- Carries a welding robot's wrist, with its two motors and belts. Datum: x along the arm, y across, z up.
- Rear: it bolts to a flange 152 mm across, whose raised face at x = 520 is 110 mm across, with a 60 mm spigot, eight M6 screws on 74 mm and a 5 mm dowel 37 mm below centre.
- The wrist swings about y at x = 1038 and fills y = −56 to 78, but only −34 to 78 within 40 mm of that axis.
- Its bearings: 65 mm outside, inner face at y = −43; and 58 mm outside, y = 84 to 91. A bearing housing, 86 mm across, seats at y = −71.5 with six M4 screws on 77 mm. A shaft seal, 60 mm outside and 5 wide, sits at y = −42.5 to −37.5. With the wrist straight, a 4 mm pin through the far side sets its zero, 61.5 mm from the axis and 19° above x.
- Motor plates seat at y = −85 (x = 689) and +85 (x = 600), both at z = 68, with M4 at ±34 and ±36 mm. Belts run at y = ±103, under covers.
- A 20 mm torch cable passes lengthwise to the wrist, as far as x = 580 in a 36 mm tube. The motors' four leads, 5.5 mm each, come in beside the tube.
- Load at the flange: about 95 N m with all weights, threefold in fast moves.
- Spatter; 400 a year.

Motors, belts, cable and a fork in one piece call for a casting. I take A356, light at the end of a long arm, sand cast lying with cores for fork, cable channel and motor room. The two small bosses on the near cheek's top and underside stand across the draw, so they are loose pieces on the pattern.

The fork's faces stand at y = −58 and +82, which clears the wrist by 2 and 4 mm. Both bearing seats are bored in line in one set-up. The far seat is bored through the larger near one, so the wrist's axis can't come out crooked.

Side walls are about 7 mm. A 7 mm web on each side, y = ±76 to ±83, parts the motor room from the belt pocket and carries the motor pads. The torch cable gets a channel 56 mm wide under the motors. Rims at y = ±100 are milled for the covers, with eleven M4 threads each.

At the flange three times 95 N m puts 4 × 285/(8 × 0.074) = 1.9 kN on the worst M6 screw, which is little.

The model, in CadQuery:

```python
"""Forearm."""

import math
import cadquery as cq

FOREARM_LENGTH = 1038  # x of the wrist's axis
J5 = (FOREARM_LENGTH, 0)
PITCH_OF = {3: 0.5, 4: 0.7, 5: 0.8, 6: 1, 8: 1.25, 10: 1.5, 12: 1.75, 14: 2}  # ISO coarse threads
SLIP = 0.02  # half of it is added to the diameter of the far bearing's seat
LEAD = 0.5  # lead-in chamfer
WRIST_ZERO_PIN = 4
DRAFT = 1.5
CORED = 3  # left on the radius of a bore that is cast, then machined
WAYS = {"+X": (1, 0, 0), "-X": (-1, 0, 0), "+Y": (0, 1, 0), "-Y": (0, -1, 0), "+Z": (0, 0, 1), "-Z": (0, 0, -1)}
PLANE_ACROSS = {"X": "YZ", "Y": "XZ", "Z": "XY"}


def polar(radius, angle, centre=(0, 0)):
    return centre[0] + radius * math.cos(math.radians(angle)), centre[1] + radius * math.sin(math.radians(angle))


def circle_of(pcd, count, start=0, centre=(0, 0)):
    return [polar(pcd / 2, start + 360 * k / count, centre) for k in range(count)]


def grid_of(first, second, centre=(0, 0)):
    return [(centre[0] + a, centre[1] + b) for a in first for b in second]


def lift(axis, level, point):
    """The point at a level of an axis; point gives the other two coordinates in their order."""
    k = "XYZ".index(axis[-1])
    return (*point[:k], level, *point[k:2])


def facing(way, level, point=(0, 0)):
    """A place on a face, its z pointing out of the face."""
    x_dir = (0, 1, 0) if way[1] == "X" else (1, 0, 0)
    return cq.Location(cq.Plane(lift(way, level, point), x_dir, WAYS[way]))


def spots(way, level, points):
    return [facing(way, level, p) for p in points]


def sketch(corners, axis="Z", level=0, inset=0):
    """A closed outline through corners (a, b[, radius]), moved inward by inset."""
    pts = [cq.Vector(*c[:2]) for c in corners]
    hand = math.copysign(1, sum(a.cross(b).z for a, b in zip(pts, pts[1:] + pts[:1])))
    outline = cq.Workplane(PLANE_ACROSS[axis], origin=lift(axis, level, (0, 0)))
    for k, p in enumerate(pts):
        a, b = (p - pts[k - 1]).normalized(), (pts[(k + 1) % len(pts)] - p).normalized()
        turn = math.atan2(a.cross(b).z, a.dot(b))
        left = cq.Vector(-a.y - b.y, a.x + b.x).normalized()
        p = p + left * (hand * inset / math.cos(turn / 2))
        radius = max(corners[k][2] - inset * hand * math.copysign(1, turn), 1.5) if len(corners[k]) > 2 else 0
        reach, sag = radius * abs(math.tan(turn / 2)), radius * (1 / math.cos(turn / 2) - 1)
        start, middle, end = p - a * reach, p + left * math.copysign(sag, turn), p + b * reach
        outline = outline.lineTo(start.x, start.y) if k else outline.moveTo(start.x, start.y)
        if radius:
            outline = outline.threePointArc((middle.x, middle.y), (end.x, end.y))
    return outline.close()


def oblong(a0, a1, b0, b1, radius=0):
    return [(a, b, radius)[:3 if radius else 2] for a, b in ((a0, b0), (a1, b0), (a1, b1), (a0, b1))]


def slab(outline, axis, start, end, inset=0):
    """An outline extruded along an axis."""
    length = start - end if axis == "Y" else end - start  # the normal of XZ is -Y
    return sketch(outline, axis, start, inset).extrude(length)


def rod(d, axis, start, end, centre=(0, 0), taper=0):
    """A cylinder along an axis; with draft, a cone that narrows toward its end."""
    place, length = facing(("+" if end > start else "-") + axis, start, centre), abs(end - start)
    if taper:
        return cq.Solid.makeCone(d / 2, d / 2 - length * math.tan(math.radians(taper)), length).moved(place)
    return cq.Solid.makeCylinder(d / 2, length).moved(place)


def rods(d, axis, start, end, centres, taper=0):
    return cq.Compound.makeCompound([rod(d, axis, start, end, c, taper) for c in centres])


def revolved(corners):
    """A half section (r, z[, radius]) revolved about Z."""
    return sketch(corners, "Y").revolve(360, (0, 0, 0), (0, 1, 0))


def spun(corners, way, centre=(0, 0)):
    """A half section (r, level[, radius]) revolved about an axis through centre."""
    return revolved(corners).rotate((0, 0, 0), (0, 0, 1), 37).val().moved(facing("+" + way, 0, centre))


def cut_at(body, places, tool):
    return body.cut(cq.Compound.makeCompound([tool.moved(p) for p in places]))


def drill(body, places, d, depth):
    return cut_at(body, places, cq.Solid.makeCylinder(d / 2, depth, cq.Vector(0, 0, -depth)))


def tap(body, places, size, depth):
    """Blind threads; the core hole goes three pitches further."""
    core, floor = round((size - PITCH_OF[size]) / 0.05) * 0.025, -depth - 3 * PITCH_OF[size]
    section = [(0, 0), (size / 2, 0), (size / 2, -depth), (core, -depth), (core, floor), (0, floor)]
    return cut_at(body, places, revolved(section).val())


def seat(body, place, d, depth):
    """A bore that something fits in, with its lead-in."""
    section = [(0, 0), (d / 2 + LEAD, 0), (d / 2, -LEAD), (d / 2, -depth), (0, -depth)]
    return cut_at(body, [place], revolved(section).val())


J5_BEARING = (40, 65, 10)  # crossed roller bearing RB4010, preloaded, 10.6 kN
FAR_BEARING = (45, 58, 7)  # sealed ball bearing 6809-2RS
J5_SEAL = (45, 60, 5)
BELT_PITCH = 3
PLATE_SLOTS = (34, 36)


def pitch_radius(teeth):
    return teeth * BELT_PITCH / (2 * math.pi)


def centre_distance(belt):
    length, r1, r2 = belt[0], pitch_radius(belt[1]), pitch_radius(belt[2])
    distance = length / 2
    for _ in range(20):
        a = math.asin((r1 - r2) / distance)
        distance = (length - r1 * (math.pi + 2 * a) - r2 * (math.pi - 2 * a)) / (2 * math.cos(a))
    return distance


def plate_holes(motor):
    return grid_of((-PLATE_SLOTS[0], PLATE_SLOTS[0]), (-PLATE_SLOTS[1], PLATE_SLOTS[1]), motor)


FIXTURE_HOLE = 6.6
BARREL_D = 152
FOREARM_SEAT = 520
FOREARM_BOLTS, FOREARM_PILOT = circle_of(74, 8, 22.5), 60
FOREARM_DOWEL, FOREARM_DOWEL_D = polar(37, 270), 5  # clocks the forearm
CHEEK_R, CHEEK_SLOPE, RIM, CHEEK_WALL = 57, 13, 100, 7
CHEEK = [(529, 125, 54), (750, 125, 400), (*polar(CHEEK_R * math.sqrt(2), 45 - CHEEK_SLOPE, J5), CHEEK_R - 1), (*polar(CHEEK_R * math.sqrt(2), -45 - CHEEK_SLOPE, J5), CHEEK_R - 1),
         (712, 17, 170), (606, -14, 90), (529, -14, 26)]
CHEEK_SCREWS = [(541, 93), (651, 118), (792, 108), (903, 83), (1005, 59), polar(50, -CHEEK_SLOPE, J5), (984, -39), (871, -13), (732, 18), (614, -4), (536, 24)]
NEAR_CHEEK, FAR_CHEEK, MOTOR_ROOM_END, MOTOR_PAD = -58, 82, 747, 85
FORK_GAP = [(755, NEAR_CHEEK, 25), (1130, NEAR_CHEEK), (1130, FAR_CHEEK), (945, FAR_CHEEK, 30), (915, 64, 30), (755, 64, 25)]
NEAR_POCKET = [(520, -120), (520, -83), (760, -83, 8), (776, -67, 8), (1130, -67), (1130, -120)]
FAR_POCKET = [(520, 120), (520, 83), (760, 83, 8), (772, 72, 8), (912, 72, 20), (942, 90, 20), (1130, 90), (1130, 120)]
J5_BOSS, J5_BEARING_Y, J5_HOUSING_SEAT, J5_HOUSING_SCREWS = -36, -43, -71.5, circle_of(77, 6, 30, J5)
J5_HOUSING_ROOM = 88
FAR_BOSS = 92
FAR_SEAT, J5_SEAL_Y, J5_SEAL_LIP = FAR_BEARING[1] + SLIP / 2, -37.5, 58.6  # the far seat is bored through the near one, and its bearing floats
J5_ZERO_ANGLE, J5_ZERO_R = 19, 61.5  # a notch in a nub on the far cheek, and a hole in the wrist
BARREL_BLEND = [(539, 75.6, 75.5), (552, 74, 60), (570, 73, 43), (592, 72, 27), (618, 71, 12)]  # it flattens into the arch: x, half width, depth
BARREL_RECESS = oblong(526, 536, -56, -28, 2)
J5_BELT, J5_BELT_ANGLE, J6_BELT, J6_BELT_ANGLE = (801, 30, 30), 169, (1026, 72, 20), 171.2
CHANNEL_ROOF = [(546, 24), (600, 24), (680, 31.5), (790, 31.5)]  # the torch cable follows the arch, under the motors
CHANNEL_HALF = 28
CHANNEL_FLOOR = -29
COVER_BOSS_D, MOTOR_PAD_D = 12.2, 9.5  # slim, so that the walls feed them
WEB, WEB_HOLES = (76, 83), grid_of((552, 644, 735), (68,))  # between the motors' room and the belts: its faces, and holes that bolt it to the fixture
J5_MOTOR, J6_MOTOR = polar(centre_distance(J5_BELT), J5_BELT_ANGLE, J5), polar(centre_distance(J6_BELT), J6_BELT_ANGLE, J5)


def channel(half, floor, wall):
    return cq.Solid.makeLoft([sketch(oblong(-half, half, floor, roof + wall, 20), "X", x - wall).val() for x, roof in CHANNEL_ROOF], True)


def motor_window(motor):
    return oblong(motor[0] - 34, motor[0] + 34, motor[1] - 32, motor[1] + 32, 10)


def forearm_casting():
    pockets = cq.Workplane()
    for side, floor, motor in ((-1, NEAR_POCKET, J5_MOTOR), (1, FAR_POCKET, J6_MOTOR)):
        walls = cq.Solid.makeLoft([sketch(CHEEK, "Y", side * y, CHEEK_WALL - 1 + (RIM - y) * math.tan(math.radians(DRAFT))).val() for y in (60, RIM + 5)], True)
        pocket = (
            slab(floor, "Z", -80, 140)
            .intersect(walls)
            .cut(rods(COVER_BOSS_D, "Y", side * 66, side * 116, CHEEK_SCREWS, DRAFT))
            .cut(rods(MOTOR_PAD_D, "Y", side * (WEB[1] - 1), side * MOTOR_PAD, plate_holes(motor), DRAFT))
            .union(slab(motor_window(motor), "Y", side * 70, side * 95))
        )
        pockets = pockets.union(pocket)
    motor_room = (
        cq.Workplane(origin=(520, -WEB[0], -80))
        .box(MOTOR_ROOM_END - 520, 2 * WEB[0], 220, centered=False)
        .intersect(slab(CHEEK, "Y", -RIM, RIM, inset=CHEEK_WALL - 1))
    )
    pockets = (
        pockets.union(motor_room)
        .cut(channel(34, -90, 5))
        .cut(rod(96, "X", 510, 545))
        .cut(rod(J5_HOUSING_ROOM, "Y", -60, J5_HOUSING_SEAT, J5, DRAFT))
        .cut(rod(72, "Y", 85, FAR_BOSS, J5, DRAFT))
    )

    body = cq.Workplane()
    for side in (-1, 1):
        body = body.union(cq.Solid.makeLoft([sketch(CHEEK, "Y", side * y, (y - RIM) * math.tan(math.radians(1))).val() for y in (0, RIM)], True))
    blend = cq.Solid.makeLoft([cq.Workplane("YZ", origin=(x, 0, 0)).ellipse(half, deep).val() for x, half, deep in BARREL_BLEND])
    return (
        body.union(spun([(0, FOREARM_SEAT), (BARREL_D / 2, FOREARM_SEAT), (BARREL_D / 2, BARREL_BLEND[0][0]), (0, BARREL_BLEND[0][0])], "X"))
        .union(blend)
        .cut(slab(BARREL_RECESS, "Y", -20, -90).cut(rod(BARREL_D - 6, "X", FOREARM_SEAT, 545)))
        .cut(slab(FORK_GAP, "Z", -100, 150))
        .union(spun([(0, J5_BOSS), (38, J5_BOSS, 2), (38, NEAR_CHEEK - 2), (0, NEAR_CHEEK - 2)], "Y", J5))
        .union(spun([(0, 95), (11, 95), (8, 104, 3), (0, 104)], "Z", (861, -79)))  # mounting boss on the cheek
        .union(spun([(0, 14), (12, 14), (9, -3, 3), (0, -3)], "Z", (760, -79)))  # and one under it
        .union(rod(14, "Y", FAR_CHEEK, FAR_BOSS, polar(J5_ZERO_R - 6.5, J5_ZERO_ANGLE, J5), DRAFT))
        .cut(pockets)
        .cut(rod(FOREARM_PILOT - 2 * CORED, "X", 505, 549))
        .cut(channel(CHANNEL_HALF, CHANNEL_FLOOR, 0))
        .cut(slab(oblong(543, 565, -16, 16, 4), "Z", 0, 50))  # the wrist motors' leads rise here
        .cut(rod(FAR_BEARING[1] - 2 * CORED, "Y", -110, 110, J5))
        .cut(rod(J5_BEARING[1] - 2 * CORED, "Y", -110, J5_BEARING_Y - CORED, J5))
    )


part = forearm_casting()
part = seat(part, facing("-X", FOREARM_SEAT), FOREARM_PILOT, 6)
part = tap(part, spots("-X", FOREARM_SEAT, FOREARM_BOLTS), 6, 16)
part = drill(part, [facing("-X", FOREARM_SEAT, FOREARM_DOWEL)], FOREARM_DOWEL_D, 7)
for way, side, motor in (("-Y", -1, J5_MOTOR), ("+Y", 1, J6_MOTOR)):
    part = tap(part, spots(way, side * RIM, CHEEK_SCREWS), 4, 10)
    part = drill(part, spots(way, side * MOTOR_PAD, plate_holes(motor)), 4, MOTOR_PAD - WEB[0])  # M4, tapped through
    part = drill(part, spots(way, side * WEB[1], WEB_HOLES), FIXTURE_HOLE, WEB[1] - WEB[0])
part = drill(part, [facing("-Y", -RIM, J5)], J5_HOUSING_ROOM, RIM + J5_HOUSING_SEAT)
part = seat(part, facing("-Y", J5_HOUSING_SEAT, J5), J5_BEARING[1], J5_BEARING_Y - J5_HOUSING_SEAT)
part = seat(part, facing("-Y", J5_BEARING_Y, J5), J5_SEAL[1], J5_SEAL_Y - J5_BEARING_Y)
part = drill(part, [facing("-Y", J5_SEAL_Y, J5)], J5_SEAL_LIP, J5_BOSS - J5_SEAL_Y + 1)
part = tap(part, spots("-Y", J5_HOUSING_SEAT, J5_HOUSING_SCREWS), 4, 7.5)
part = seat(part, facing("+Y", FAR_BOSS, J5), FAR_SEAT, FAR_BOSS - FAR_CHEEK + 1)
part = drill(part, [facing("+Y", FAR_BOSS, polar(J5_ZERO_R, J5_ZERO_ANGLE, J5))], WRIST_ZERO_PIN, FAR_BOSS - FAR_CHEEK)

result = part
```
